Two 4 mm supply cores and a 3 mm bus lead run through the middle of a robot's elbow joint, and need a smooth tube that turns with the output while the hollow motor shaft round it spins at up to 3,000 rpm. Measured from the reducer's output face, a clamping bush for Ø25 and its nut hold it from 0 to 19 mm ahead; behind the face it passes a Ø27 bore that must be sealed against grease with an O-ring of 1.5 mm cord, then a lip seal and a 25 × 32 × 4 bearing between 129 and 137 mm, and carries an encoder ring from 140.6 to 144.6 mm. The ring's reading gap is set by sliding the tube by hand; a circuit board stands 149.6 mm behind the face, and 100 tubes are needed a year.

Sliding by hand and running in a seal both ask for a fine, straight outside. I saw precision tube of stainless 304 to 163.6 mm and grind it centreless to 24.98 mm. That is 0.02 under the bearing's bore, so the tube floats there and no setting force goes through the balls. Stainless needs no coating against rust, which would spoil the fit. But plain 304 is too soft under the lip seal: the lip runs on it at up to 3.9 m/s and asks for about 45 HRC, or 450 HV, where 304 has some 200 HV, so it would wear a track and let grease past. I therefore have the finished tube carburised at low temperature, which hardens a skin some 0.02 mm deep to over 900 HV and leaves the size as it is. This comes last, since grinding afterwards would take the skin off.

The bore is 22 mm, ample for the three leads to twist in, and leaves a wall of about 1.5 mm.

For the O-ring I turn a groove 3 mm long with a root of 24.5 mm. In the Ø27 bore the gap is 1.25 mm, which squeezes the 1.5 mm cord by 17%. Two thirds of the groove lie behind the output face and the rest ahead of it, so the clamping bush pushes the ring home and backs it. The wall under the groove is still 1.25 mm.

Tumbling rounds the ends, so they do not cut the leads.

The model, in build123d:

```python
"""Cable tube 32. Its rear end, which carries the encoder ring, is z = 0; Z points ahead, and the reducer's output face lies at z = 144.6."""

import math
from dataclasses import dataclass
from build123d import *

TURN_GAP = 1
BAND_T = 2
RIM_W = 9
CABLE_TUBE_T = 1.5
BEARING_W = 7
REAR_T = 9
GEAR_PILOT = 3
BEARING_LIP = 2
BEARING_PROUD = 0.1
LOCK_L = 13
LOCK_NUT = 6
TUBE_PLAY = 0.02  # the cable tube is ground under its size: it slides through its tail bearing by hand, and floats there
TUBE_GROOVE = 3
TUBE_GLAND = 2
STAR_Z = 3.2
STAR_T = 3.6
PIN_STROKE = 5
SOLENOID_GAP = 10
LINING_T = 1.7
SPRING_Z = STAR_Z + STAR_T + LINING_T
MOTOR_RING_T, CODE_RING_T, READ_GAP = 6, 4, 1
TIER_2 = 10
BOARD_T = 1.6
KEY_L = 12
KEY_HOLE = 3.98


@dataclass(frozen=True)
class Joint:
    """One size of joint. Z runs along its axis to the output and X through the side port; the origin is where they cross."""

    size: int  # of the strain wave gear
    ratio: int
    r: float  # housing: radius, wall, and the distances to its three faces
    wall: float
    nose: float
    tail: float
    port: float
    cap: float
    socket_r: float  # socket in the port, and its radial screws (count, thread, length)
    socket_h: float
    port_screws: tuple
    gear_l: float  # reducer: length, flange, body, cup and output ring
    flange_d: float
    flange_t: float
    gear_d: float
    cup_d: float
    out_d: float
    gear_pcd: float
    gear_screws: tuple
    out_pcd: float
    out_screws: tuple
    web: float  # output flange
    out_rim: float
    case_d: float  # motor case, and the housing's ring that carries it
    case_t: float
    ring_t: float
    stator_d: float  # motor: outside, air gap, stack and end turns
    gap_d: float
    stack: float
    turns: float
    journal: float  # rotor shaft, its bearings and the cable tube
    bearing_d: float
    shaft_bore: float
    tail_d: float
    clip: tuple  # DIN 471 circlip: groove diameter, thickness
    snap: tuple  # snap ring SW ahead of the front bearing: groove diameter, thickness, section
    tube_d: float
    lock: tuple  # locking bush: outside, across the nut's flats
    board_d: float
    board_hole: float
    notch: tuple  # in the board toward the port, depth and width: the neighbour's plugs pass it with their leads on
    star_d: float
    spring_h: float  # the brake's spring as fitted
    core_d: float  # of the two supply cores that leave through its tube, and of its motor leads
    lead_d: float
    blend: float  # between barrel and port

    r_in = property(lambda j: j.r - j.wall)
    port_r = property(lambda j: j.r - BAND_T)
    rim_r = property(lambda j: j.r - RIM_W)
    seal_r = property(lambda j: math.floor(j.r_in + 1))
    out_z = property(lambda j: j.nose + TURN_GAP)
    gear_z = property(lambda j: j.out_z - j.gear_l)
    seat_z = property(lambda j: j.gear_z - j.case_t)
    pilot_r = property(lambda j: j.cup_d / 2 + 5)
    wall_z = property(lambda j: j.gear_z - GEAR_PILOT - BEARING_LIP - BEARING_W)
    bearing_z = property(lambda j: j.wall_z + BEARING_LIP + BEARING_PROUD)
    retainer_pcd = property(lambda j: j.bearing_d + 7)
    rotor_seat = property(lambda j: j.journal + 3)
    iron_z = property(lambda j: j.wall_z - 1 - j.turns)
    rim_z = property(lambda j: j.iron_z - j.stack - j.turns - 3)
    rear_z = property(lambda j: j.rim_z - REAR_T)
    rear_r = property(lambda j: max(j.case_d, j.board_d) / 2)
    rear_pcd = property(lambda j: (j.case_d + j.stator_d) / 2)
    lead_hole = property(lambda j: round(2.25 * j.lead_d + 2.2))
    lead_r = property(lambda j: j.stator_d / 2 - j.lead_hole / 2 - 1.5)
    post_pcd = property(lambda j: j.board_d - 10)
    motor_ring_z = property(lambda j: SPRING_Z + j.spring_h)
    tier_1 = property(lambda j: round(j.motor_ring_z + MOTOR_RING_T + READ_GAP))
    heat_post_l = property(lambda j: j.tier_1 + TIER_2)
    board_z = property(lambda j: j.rear_z - j.tier_1 - BOARD_T - TIER_2)
    ground_d = property(lambda j: j.tube_d - TUBE_PLAY)
    groove_d = property(lambda j: j.tube_d - 0.5)
    tube_z = property(lambda j: j.rear_z - j.tier_1 - BOARD_T - READ_GAP - CODE_RING_T)
    end_r = property(lambda j: j.journal / 2 - 1)
    code_d = property(lambda j: j.journal + 22)
    lining_d = property(lambda j: j.star_d - 2 * PIN_STROKE - 1)
    wave_l = property(lambda j: round(j.size * 0.5))
    solenoid_x = property(lambda j: -j.star_d / 2 - SOLENOID_GAP)


J32 = Joint(size=32, ratio=100, r=74, wall=4.5, nose=86, tail=84, port=94, cap=12, socket_r=66, socket_h=16, port_screws=(10, 5, 16),
            gear_l=57, flange_d=138, flange_t=12, gear_d=113, cup_d=82, out_d=82, gear_pcd=125, gear_screws=(12, 6, 30), out_pcd=60, out_screws=(8, 8, 20),
            web=8, out_rim=17, case_d=108, case_t=7, ring_t=14, stator_d=94, gap_d=60, stack=26, turns=6, journal=40, bearing_d=52, shaft_bore=28, tail_d=32,
            clip=(37.5, 1.75), snap=(38.5, 1.5, 2.3), tube_d=25, lock=(35, 36), board_d=120, board_hole=26, notch=(14, 28), star_d=64, spring_h=2.5, core_d=4, lead_d=3, blend=5)
UP, DOWN, CUT = (Align.CENTER, Align.CENTER, Align.MIN), (Align.CENTER, Align.CENTER, Align.MAX), Mode.SUBTRACT


def on_top(z, spots):
    """Mouths of holes in a face that looks up; a mouth's Z points out of the work."""
    return [Pos(x, y, z) for x, y in spots]


def rod(d, z0, z1, spots=((0, 0),), mode=Mode.ADD):
    with Locations(*on_top(min(z0, z1), spots)):
        Cylinder(d / 2, abs(z1 - z0), align=UP, mode=mode)


def drill(mouths, d, depth):
    with Locations(*mouths):
        Cylinder(d / 2, depth, align=DOWN, mode=CUT)


def round_tube(d, wall, length, pins=()):
    with BuildPart() as tube:
        rod(d, 0, length)
        rod(d - 2 * wall, 0, length, mode=CUT)
        for mouth in pins:
            drill([mouth], KEY_HOLE, KEY_L)
    return tube.part


def cable_tube_length(j):
    return j.out_z + LOCK_L + LOCK_NUT - j.tube_z


def tube_groove(j):
    """From and to, for the O-ring that keeps the reducer's grease from the slit of the locking bush. The bush pushes it into the flexspline's bore, and backs it"""
    start = j.out_z - TUBE_GLAND - j.tube_z
    return start, start + TUBE_GROOVE


def ring(outer, inner, z0, z1):
    with BuildPart() as part:
        rod(outer, z0, z1)
        rod(inner, z0, z1, mode=CUT)
    return part.part


j = J32

# Stainless 304, carburised at low temperature once it is ground and grooved: the lip seal needs a hard skin to run on
start, end = tube_groove(j)
with BuildPart() as tube:
    add(round_tube(j.ground_d, CABLE_TUBE_T - TUBE_PLAY / 2, cable_tube_length(j)))
    add(ring(j.tube_d, j.groove_d, start, end), mode=CUT)

result = tube.part
```
